Rain must stay out of a drone's lift motors, which stand in open-topped cups, while their warm air still gets out at the top. This cover turns with the propeller at up to 6,600 rpm, and stands still in the airstream while the drone flies on its wings. The cup's rim is the datum: 75 mm outside, 71 mm inside. The motor's 69 mm bell ends 4.5 mm above it, and a 30 mm spacer disc on the bell gives the cover its seat at 6.5 mm. The propeller's 32 mm hub sits on top of the cover. Four M3 screws on a 20 mm circle and an 8 mm shaft pass through everything. Thrust reaches 65 N and torque 1.8 N m. There are four on each aircraft, 480 a year.

The cover is clamped between motor and propeller, so it must be flat, stiff and well centred. I turn it from 6061-T6; a printed one could creep under the screws and loosen the propeller.

It is 83 mm in diameter and overhangs the cup by 4 mm all round. A skirt 2 mm thick hangs down 9.5 mm, so it ends 3 mm below the rim, with 2 mm of air round the cup and 2 mm above the cup's neck. Drops fall outside the cup, and the spinning cover flings the motor's air out over the rim and down through the gap.

Winged flight sets the skirt's depth. A 78 mm cover whose skirt ended 3 mm above the rim would do in hover, but rain that slants more than 49° from the vertical would pass under the skirt's outer edge and over the 71 mm mouth of the cup (3.5 mm across, 3 mm down). The largest drops fall at about 9 m/s, so it would blow in from about 10.5 m/s, which is below flying speed. Past the deeper skirt, a drop would have to climb 3 mm to reach the rim. The price is a narrower way out for the air: about 480 mm² round the cup, where the short skirt would leave 700 mm².

The middle is 3 mm thick and flat out to 36 mm in diameter for the hub. From there it thins to 1.5 mm near the rim, which saves weight and sheds water. The bore is 8.1 mm, so the shaft centres it, and the screw holes are 3.4 mm. At full speed the rim moves at 29 m/s, which stresses it by only about 2 N/mm².

The model, in FreeCAD:

```python
"""Rotor cap. Z points up the shaft; Z = 0 is the cap's seat, 6.5 mm above the cup's rim."""

import math
import FreeCAD as App
import Part
from FreeCAD import Vector

CAP_D, CAP_T, CAP_SKIRT = 83, 3, 9.5                                                  # the skirt ends 3 mm below the cup's rim, against slanting rain
LIFT_MOTOR = dict(d=69, h=29, base=(50, 5), shaft=8, bore=0, bearing=(16, 5), teeth=24, feet=(4, 30), hub=(3, 20, 6), nose=13)
HUB_D = 32
CLEAR = {2.2: 2.5, 2.5: 2.9, 3: 3.4, 4: 4.5, 5: 5.5}                                  # clearance holes


def circle_of(pcd, angles=(45, 135, 225, 315)):
    return [(pcd / 2 * math.cos(math.radians(a)), pcd / 2 * math.sin(math.radians(a))) for a in angles]


def holes(places, d, z0, z1):
    return [Part.makeCylinder(d / 2, z1 - z0, Vector(x, y, z0)) for x, y in places]


def half_section(points):
    """A profile (radius, z) to revolve about Z."""
    corners = [Vector(radius, 0, z) for radius, z in points]
    return Part.Face(Part.makePolygon(corners + corners[:1]))


PROPELLER_SCREWS = circle_of(LIFT_MOTOR["hub"][1])

r, bore = CAP_D / 2, LIFT_MOTOR["shaft"] / 2 + 0.05
cap = half_section([(bore, 0), (r - 2, 0), (r - 2, -CAP_SKIRT), (r, -CAP_SKIRT), (r, 0.5), (r - 1, 1.5), (HUB_D / 2 + 2, CAP_T), (bore, CAP_T)]).revolve(Vector(0, 0, 0), Vector(0, 0, 1), 360)
cap = cap.cut(holes(PROPELLER_SCREWS, CLEAR[3], 0, CAP_T))

result = cap
Part.show(result)
```
